A rope brake's cam must return to its open stop when the rope goes slack, yet turn easily in a fall. Please design its return spring.

The cam turns 55 degrees clockwise, seen from the front, as it closes. Aim for 50 to 250 N mm at the open stop and no more than 300 when closed.

Heights are from the fixed plate's front face. The spring lives in a round chamber of the cam, 17.2 mm wide, round a hub of 11 mm, between a washer at 0.5 mm and a roof at 10 mm. The fixed plate is 3 mm thick and has a 1.8 mm hole, 8.8 mm from the axis, for one end. The other end can push on a radial rib of the cam, which reaches out past 13 mm. At the open stop this rib stands about 90 degrees counterclockwise of the hole, seen from the front. Outside the chamber the cam is hollow between its ribs, and none of them passes over the hole as the cam turns.

It gets wet and is never oiled. Yearly need: 200,000.

The chamber leaves a ring 3.1 mm wide, which suits a torsion spring. I choose stainless 301 wire of 1.4 mm, which when fitted at the open stop has 4.65 turns at a mean diameter of 14.4 mm. Its rate is E d⁴ / (64 D n) = 170 N mm per radian. Wound up by 40 degrees at assembly, it gives about 120 N mm at the open stop, and 280 N mm after another 55 degrees. The wire then bends at about 1,050 MPa, which hard-drawn 301 can bear.

The program draws the spring as fitted, already wound up. It must be coiled with 40 degrees less, so 4.54 turns at a mean diameter of 14.75 mm; coiled as drawn, it would give no torque at the open stop.

The coil is left-handed, so the closing cam winds it tighter. It shrinks, but still clears the hub by nearly 0.8 mm. A pitch of 1.5 mm keeps the turns just apart.

One end runs off straight and bends down into the plate's hole, ending flush with the plate's back. The other bends outward into a radial leg that lies along the cam's rib.

CAD program (FreeCAD, mm):

```python
"""Cam spring. Its foot stands in the base plate, its leg bears on a rib of the cam.

Drawn as fitted at the open stop, wound up by 40 degrees from its free shape.
"""

from math import cos, radians, sin

import FreeCAD as App
import Part
from FreeCAD import Vector


def at(way, x, y=0):
    """The point x along a direction and y to its left."""
    c, s = cos(radians(way)), sin(radians(way))
    return Vector(x * c - y * s, x * s + y * c, 0)


def tangent_arc(start, way, end):
    """The arc between two points that leaves the first along a unit vector."""
    chord = end - start
    reach = chord.Length
    middle = start + (chord + way * reach) * (0.5 / (1 + way.dot(chord) / reach))
    return Part.Arc(start, middle, end).toShape()


wire = 1.4
radius = 7.2
turns = 4.65
pitch = 1.5
bend = 2
leg = 3.5
z = 1.8
SPRING_FOOT = 2.8
SPRING_RUN = 3

helix = Part.makeHelix(pitch, turns * pitch, radius, 0, True)
coil = helix.translated(Vector(0, 0, z)).Edges[0]
bottom = coil.valueAt(coil.FirstParameter)
top = coil.valueAt(coil.LastParameter)

# From the coil down to the foot
way = coil.tangentAt(coil.FirstParameter)
run_end = bottom - way * SPRING_RUN
run = Part.makeLine(run_end, bottom)
knee_end = run_end + Vector(0, bend, -bend)
knee = tangent_arc(run_end, way * -1, knee_end)
down = knee.tangentAt(knee.LastParameter)
foot_end = knee_end + down * SPRING_FOOT
foot = Part.makeLine(foot_end, knee_end)

# From the coil out to the leg
elbow_end = top + at(-360 * turns, bend, -bend)
elbow = tangent_arc(top, coil.tangentAt(coil.LastParameter), elbow_end)
end = Part.makeLine(elbow_end, elbow_end + elbow.tangentAt(elbow.LastParameter) * leg)

line = Part.Wire([foot, knee, run, coil, elbow, end])

profile = Part.Wire([Part.makeCircle(wire / 2, foot_end, down * -1)])
result = line.makePipeShell([profile], True, False)
Part.show(result)
```
